This fixed axle carries the front idler of a rubber track, which runs on two separate discs. 200 are needed a year.

Distances are from the track's middle plane and the same on both sides.

- Held by two 6 mm steel cheeks with 25.25 mm holes, whose inner faces lie at 18 mm. It must not turn or shift in them.
- Each disc turns on a double-row 3204 bearing (20 × 47 × 20.6), whose inner ring starts at 39 mm and slides on by hand.
- A DIN 471 ring, 20 × 1.2, keeps each bearing on.
- The discs' closed caps begin at 66 mm.
- Load: 5 kN across the axle, shared by both discs. This is twice the peak track pull of 2.15 kN, plus pretension.
- Mud, water and shocks.

Each disc puts 2.5 kN on the axle at 49.3 mm, the middle of its bearing. At the cheek's outer face, 24 mm out, that bends a 25 mm bar with 2,500 × 25.3 = 63 N m, or 41 MPa. At the step down to 20 mm it is 33 MPa. Plain S355 is ample, and it welds to the cheeks, which stops the axle from turning.

I turn it from bar, end by end. A 30 mm collar, 36 mm long, spaces the cheeks and locates them while they are welded. Outside them the 25 mm diameter runs on to 39 mm and forms the shoulder for the bearing. The 20 mm seats are held to h6, 19.987 to 20.000 mm, and that misses a need: a bearing's bore may be only 19.990 mm, so an inner ring can be 0.010 mm tight and not slide on by hand. The limits must change to 19.977 and 19.990 mm; the 19.99 mm drawn can stay.

The ring groove is 19 mm across and starts at 59.7 mm, 0.1 mm past the bearing. The bar ends at 64.5 mm, which leaves 1.5 mm to the cap.

CAD program (CadQuery, mm):

```python
"""Idler axle."""

import cadquery as cq

BEARINGS = {"3204": (20, 47, 20.6)}
WHEEL_SEAT = 39
AXLE_D = 25
AXLE_COLLAR = 30
AXLE_GROOVE = 59.7
AXLE_END = 64.5
PLATE_IN = 24
CHEEK = 6
FORK_IN = PLATE_IN - CHEEK


def axle_bar(between):
    """A dead axle: a collar between two plates, then a shoulder, bearing seat and DIN 471 groove on each side."""
    seat = BEARINGS["3204"][0] - 0.01
    collar = cq.Workplane("XY").cylinder(2 * between, AXLE_COLLAR / 2)
    shoulders = cq.Workplane("XY").cylinder(2 * WHEEL_SEAT, AXLE_D / 2).faces("|Z").edges().chamfer(0.5)
    seats = cq.Workplane("XY").cylinder(2 * AXLE_END, seat / 2).faces("|Z").edges().chamfer(1)
    groove = (
        cq.Workplane("XY", origin=(0, 0, AXLE_GROOVE))
        .circle(AXLE_D / 2)
        .circle(19 / 2)
        .extrude(1.3)
    )
    return collar.union(shoulders).union(seats).cut(groove).cut(groove.mirror("XY"))


result = axle_bar(FORK_IN)
```
